- Wheel body of a small indoor robot, between a metal hub and a rubber tyre; 2,000 a year.
- Datum: the tyre's middle plane, outward positive.
- Hub: hexagon 12 across flats, 13.5 over its turned corners, chamfered to 10.2 at its end, which lies at 7.5. The hexagon is 8 long.
- An M4 x 10 screw with a 9 mm washer, 0.8 thick, enters the hub from outside and should sit below the tyre's face.
- Tyre: 40 wide. Its two beads have a bore of 60.6 and lie between planes 15 and 17.5 on each side. Beyond them its bore is 64.4.
- The robot's side is at −22; screw heads near the axle reach −19.6.
- Loads: 114 N radial, 0.44 N m of torque, and knocks against furniture.

At 2,000 a year a mould pays, and ABS takes knocks well. The rim is a barrel, a dished disc of spokes and a boss in one piece.

The barrel has a 60.6 mm seat between two lips of 64 mm, which hold the beads sideways. That channel is an undercut, so two slides form it. Cavity and core meet behind the spokes, and the walls have 0.6 degrees of draft.

The disc is opened into eight pairs of spokes, each 2.4 mm wide. It lies toward the outside, which leaves the back hollow for the hub.

The hexagonal socket is 6 mm deep and 12.3 mm across flats at its mouth, with a conical lead-in. A knock would start a crack at a sharp inside corner, so its six corners are rounded R1.2, and its floor and the root of the boss R0.9. The corner where the backs of the spokes meet the barrel, at 13.5, takes the same knocks, so it is rounded R0.9 too, half the barrel's 1.8 mm wall there. The screw clamps 2.2 mm of plastic against the hub. Its head ends at 12.7, well inside the rim's edge at 19.2.

The part in CadQuery (millimetres):

```python
"""Rim."""

from math import cos, radians, sin, tan
import cadquery as cq

RIM_D = 64
RIM_W = 38.4
RIM_LIP = 1.7
RIM_SEAT_D = 60.6
RIM_BORE = 56
SPOKE_PAIRS = 8
SPOKE_W = 2.4
SPOKE_GAP = [(11, 2.2), (RIM_BORE / 2, 1.7)]  # (radius, half width) between the two of a pair
SPOKE_BACK = [(8.6, 8.5), (RIM_BORE / 2 + 0.5, 13.5)]  # (radius, z)
RIM_FILLET = 0.5
BOSS_FILLET = 0.9  # half the wall, at the floor of the hexagon socket and the root of its boss
SPOKE_FILLET = 0.9  # half the barrel's wall, where the backs of the spokes meet it
WEB_FACE = 11.5
BOSS_D = 14
BOSS_FACE = 12.5
WHEEL_SCREW_SEAT = 9.7
WASHER = (4.3, 9, 0.8)  # ISO 7089 M4
HEX_AF = 12  # 12 mm hobby wheel hexagon
HEX_FLOOR = 7.5
HEX_DEPTH = 6
HEX_CORNER_R = 1.2
DRAFT = 0.6

w, bore, lip, seat = RIM_W / 2, RIM_BORE / 2, RIM_D / 2, RIM_SEAT_D / 2
(boss_r, back), (barrel_r, waist) = SPOKE_BACK
socket, bead = HEX_FLOOR - HEX_DEPTH, w - RIM_LIP

# the boss, the dished disc, and the barrel with a lip for each bead
section = cq.Sketch().polygon([
    (0, socket), (boss_r - 0.2, socket), *SPOKE_BACK, (barrel_r + (w + waist) * tan(radians(DRAFT)), -w), (lip, -w), (lip, -bead),
    (seat, -bead), (seat, bead), (lip, bead), (lip, w), (seat, w), (BOSS_D / 2, WEB_FACE), (BOSS_D / 2 - 0.4, BOSS_FACE),
    (0, BOSS_FACE), (0, socket),
])
for (x, z), radius in (
    ((seat, -bead), RIM_FILLET),
    ((seat, bead), RIM_FILLET),
    ((BOSS_D / 2, WEB_FACE), RIM_FILLET),
    ((boss_r, back), BOSS_FILLET),
    ((barrel_r, waist), SPOKE_FILLET),
):
    section = section.reset().vertices(cq.selectors.NearestToPointSelector((x, z, 0))).fillet(radius)
rim = cq.Workplane("XZ").placeSketch(section).revolve(360, (0, 0, 0), (0, 1, 0))

# the windows leave pairs of spokes, which close in toward the rim
(root, wide), (_, narrow) = SPOKE_GAP
gap = (
    cq.Sketch()
    .polygon([(root, -wide), (bore, -narrow), (bore, narrow), (root, wide), (root, -wide)])
    .vertices("<X").fillet(1.6)
    .reset()
    .vertices(">X").fillet(RIM_FILLET)
    .reset()
)
windows = (
    cq.Sketch()
    .circle(bore)
    .parray(0, 0, 360, SPOKE_PAIRS)
    .polygon([(0, -wide - SPOKE_W), (root, -wide - SPOKE_W), (seat, -narrow - SPOKE_W), (seat, narrow + SPOKE_W), (root, wide + SPOKE_W),
              (0, wide + SPOKE_W), (0, -wide - SPOKE_W)], mode="s")
    .reset()
    .vertices().fillet(RIM_FILLET)
    .reset()
    .parray(0, 0, 360, SPOKE_PAIRS)
    .each(lambda loc: gap.moved(loc))
    .reset()
)
front = cq.Plane(origin=(0, 0, w), xDir=(1, 0, 0), normal=(0, 0, -1))
rim = rim.cut(cq.Workplane(front).placeSketch(windows).extrude(w - back, taper=DRAFT))

# the hub's socket, rounded in its corners and at its floor
hex_r = (HEX_AF / 2 + 0.15) / cos(radians(30))
hexagon = (
    cq.Workplane("XY", origin=(0, 0, socket))
    .polyline([(hex_r * cos(radians(a)), hex_r * sin(radians(a))) for a in range(0, 360, 60)]).close()
    .extrude(HEX_DEPTH, taper=DRAFT)
    .edges("not(<Z or >Z)").fillet(HEX_CORNER_R)
    .faces(">Z").edges().fillet(BOSS_FILLET)
)
lead_in = cq.Workplane(obj=cq.Solid.makeCone(7.4, 5.9, 1, pnt=cq.Vector(0, 0, socket)))
rim = rim.cut(hexagon).cut(lead_in)

rim = (
    rim.copyWorkplane(cq.Workplane("XY", origin=(0, 0, BOSS_FACE)))
    .cboreHole(4.5, WASHER[1] + 0.4, BOSS_FACE - WHEEL_SCREW_SEAT)
)

result = rim
```
